Four arms carry the rotors of a 250 g quadcopter that learners crash often. One part must serve all four corners, so that clubs stock a single spare.

Datum: the craft's centre, with u along the arm and v square to it, in mm.

- Rotor axis at u = 78.0. The motor stands on one face, held by four M2 screws on a 9 circle at 45° to the arm. A 4 mm clip on its shaft turns below its foot. The motor's bell is 18.4 across.
- Two plates clamp the root out to u = 26.3, with M2 screws at (22.7, 0) and (13.97, -2.18).
- Neighbouring arms meet it on two planes through the centre, at +36.1° and -53.9° to u.
- A lamp board 32 × 7.2 lies on it, centred at u = 45.
- Rotor thrust 4.3 N; neighbouring blade tips pass 3.1 apart, so the arm must aim true.
- A 1 m fall brings 2.45 J. Breakage is tolerated if the spare is cheap.
- 20,000 a year.

Since one shape must fit every corner, I keep the arm flat with plain through holes: two of the four simply lie on their backs. It is routed from 4 mm phenolic laminate, a cheap sheet for a part that will be broken.

The beam is 7.2 mm wide, like the lamp board. Thrust bends it most at the outer clamp screw: 4.3 N × 55.3 mm on about 5.9 × 4 mm of section gives 15 MPa, against roughly 100 MPa. The fall is another matter, as the beam stores only about 0.12 J.

The clamp holes are 2.05 mm, because they lie only 9.0 mm apart and any play grows toward the rotor. The root's two flats stop 0.01 mm short of the meeting planes, so neighbours butt and hold one another's aim.

Round the motor the arm widens into ears for the four 2.2 mm holes, with a 4.6 mm hole for the shaft clip. Beyond it a fork reaches 91.3 mm on one side and 88.4 mm on the other, past the bell's edge at 87.2 mm, and takes knocks before the bell does.

CAD program (CadQuery, mm):

```python
"""Arm. One outline serves all four corners; two arms lie on their backs. Close holes aim each arm, and its root butts on both its neighbours."""

import math
import cadquery as cq

MOTOR_X, MOTOR_Y = 46, 63
REACH = math.hypot(MOTOR_X, MOTOR_Y)
ARM_ANGLE = math.degrees(math.atan2(MOTOR_Y, MOTOR_X))
ARM_T = 4
M2_CLEAR = 2.2
STACK_PITCH = 20  # 20 x 20 controller pattern
ARM_W = 7.2
ARM_SCREW_U = 22.7
ROOT_HOLE, ROOT_GAP = 2.05, 0.02  # close holes, and the gap between neighbouring roots
ROOT_FLANK, ROOT_SADDLE, ROOT_NOSE = 9.4, 11.5, 3  # how far the roots butt along y and along x, and where they begin
FOOT_CIRCLE, CLIP_HOLE, EAR_R = 9, 4.6, 2.4  # four M2 on a 9 mm circle
FOOT = FOOT_CIRCLE / 2 * math.sqrt(0.5)
ARM_EAR = [(71.6, ARM_W / 2, 1.2), (73, FOOT + EAR_R, 2), (76.2, FOOT + EAR_R, 2), (78, 4.1, 1.2), (79.8, FOOT + EAR_R, 2)]
ARM_FORK = [(86, -FOOT - EAR_R, 2), (88.6, -3.6, 0.8), (88, -2.3, 0.6), (84.2, -0.9, 0.9), (84.2, 1.4, 0.9), (91, 2.7, 0.6), (91.6, 3.8, 0.8), (88.5, FOOT + EAR_R, 3)]


def outline(corners):
    """A closed wire through corners (x, y, radius)."""
    points = [cq.Vector(x, y) for x, y, _ in corners]
    arcs = []
    for i, (_, _, r) in enumerate(corners):
        corner = points[i]
        back = (points[i - 1] - corner).normalized()
        ahead = (points(i + 1) if callable(points) else points[(i + 1) % len(points)]) - corner
        ahead = ahead.normalized()
        half = back.getAngle(ahead) / 2
        setback = r / math.tan(half)
        middle = corner + (back + ahead).normalized() * (r / math.sin(half) - r)
        arcs.append([(p.x, p.y) for p in (corner + back * setback, middle, corner + ahead * setback)])

    wire = cq.Workplane("XY").moveTo(*arcs[0][0]).threePointArc(*arcs[0][1:])
    for start, middle, end in arcs[1:]:
        wire = wire.lineTo(*start).threePointArc(middle, end)
    return wire.close()


def along_arm(x, y):
    """u and v of a place on the rear right arm."""
    a = math.radians(ARM_ANGLE)
    return x * math.cos(a) + y * math.sin(a), y * math.cos(a) - x * math.sin(a)


BUTT = ROOT_GAP / 2
ARM_ROOT = [(25, ARM_W / 2, 10), (20, 4.6, 4), *[(*along_arm(*at), 0.5) for at in ((BUTT, ROOT_FLANK), (BUTT, ROOT_NOSE), (ROOT_NOSE, BUTT), (ROOT_SADDLE, BUTT))],
            (17, -5.3, 4), (24, -ARM_W / 2, 10)]

arm = (
    outline(ARM_ROOT + [(u, -v, r) for u, v, r in ARM_EAR] + ARM_FORK + ARM_EAR[::-1])
    .extrude(ARM_T)
    .pushPoints([(ARM_SCREW_U, 0), along_arm(STACK_PITCH / 2, STACK_PITCH / 2)])
    .circle(ROOT_HOLE / 2)
    .cutThruAll()
    .pushPoints([(REACH, 0)])
    .circle(CLIP_HOLE / 2)
    .cutThruAll()
    .pushPoints([(REACH + u, v) for u in (-FOOT, FOOT) for v in (-FOOT, FOOT)])
    .circle(M2_CLEAR / 2)
    .cutThruAll()
)

result = arm
```
